Coil former for a 24 V brake magnet, 10,000 a year. It sits in a ring groove in an iron body: 25 mm inside diameter, 39 outside, 12.5 deep. Take the groove's floor as datum. A 4 mm hole goes through the floor at 16 mm radius, and both coil leads leave that way.

The coil has 1100 turns of 0.17 mm enamelled wire and gives off 7 W whenever the brake is open, which can be all day in 50 °C air. At the groove's mouth we pour a resin layer 0.8 mm thick. A steel plate slaps onto the iron there, so nothing may stand out of the groove.

The groove is small for this coil, so the walls must be thin and still stand the heat: glass-filled nylon 6, moulded with two slides that form the winding space.

The bobbin is 11.5 mm long. On the floor of the 12.5 mm groove it leaves 1 mm at the mouth, enough for the resin. It has 0.15 mm of play a side. The flanges are 1 mm at the rim and 1.15 at the root, which lets the slides draw. What remains is a space 9.2 long and 5.1 high, or 47 mm². The copper takes 1100 × 0.0227 = 25 mm², a fill of 53%, which ordinary winding reaches.

A 3 mm slot in the flange on the floor side runs in almost to the barrel, so the inner lead gets out without crossing the layers. A flat on the rim, 0.5 mm deep, keeps the gate's stub from touching the iron.

The model, in build123d:

```python
"""Brake bobbin. Its end at z = 11.5 stands on the groove's floor; z = 0 looks toward the groove's mouth."""

from build123d import *

GROOVE_D = (25, 39)
LEAD_HOLE = 4
BOBBIN_L, BOBBIN_T, BOBBIN_PLAY, BOBBIN_FLAT = 11.5, 1, 0.15, 0.5


def level(z):
    return Plane.XY.offset(z)


def outline(points, plane=Plane.XY):
    """A polygon; a third number rounds that corner."""
    with BuildSketch(plane) as sketch:
        with BuildLine():
            Polyline(*[p[:2] for p in points], close=True)
        make_face()
        for p in points:
            if len(p) > 2:
                fillet(sketch.vertices().sort_by_distance((p[0], p[1], 0))[0], p[2])
    return sketch.sketch


def section(*points):
    """Half the section of a round piece, as (radius, z)."""
    return outline(points, Plane.XZ)


BOBBIN_R = (GROOVE_D[0] / 2 + BOBBIN_PLAY, GROOVE_D[1] / 2 - BOBBIN_PLAY)
BOBBIN_BARREL = BOBBIN_R[0] + BOBBIN_T + 0.1
BOBBIN_ROOT = BOBBIN_T + 0.15

bore, rim = BOBBIN_R
with BuildPart() as bobbin:
    revolve(section((bore + 0.1, 0), (rim, 0), (rim, BOBBIN_T), (BOBBIN_BARREL, BOBBIN_ROOT), (BOBBIN_BARREL, BOBBIN_L - BOBBIN_ROOT),
                    (rim, BOBBIN_L - BOBBIN_T), (rim, BOBBIN_L), (bore, BOBBIN_L)), axis=Axis.Z)
    with BuildSketch(level(BOBBIN_L)):  # the leads leave through a slot in the flange on the groove's floor
        with Locations((0, rim)):
            SlotOverall(2 * (rim - BOBBIN_BARREL) - 1, LEAD_HOLE - 1, rotation=90)
    extrude(amount=-2 * BOBBIN_T, mode=Mode.SUBTRACT)
    split(bisect_by=Plane.YZ.offset(rim - BOBBIN_FLAT), keep=Keep.BOTTOM)  # a flat sinks the gate

result = bobbin.part
```
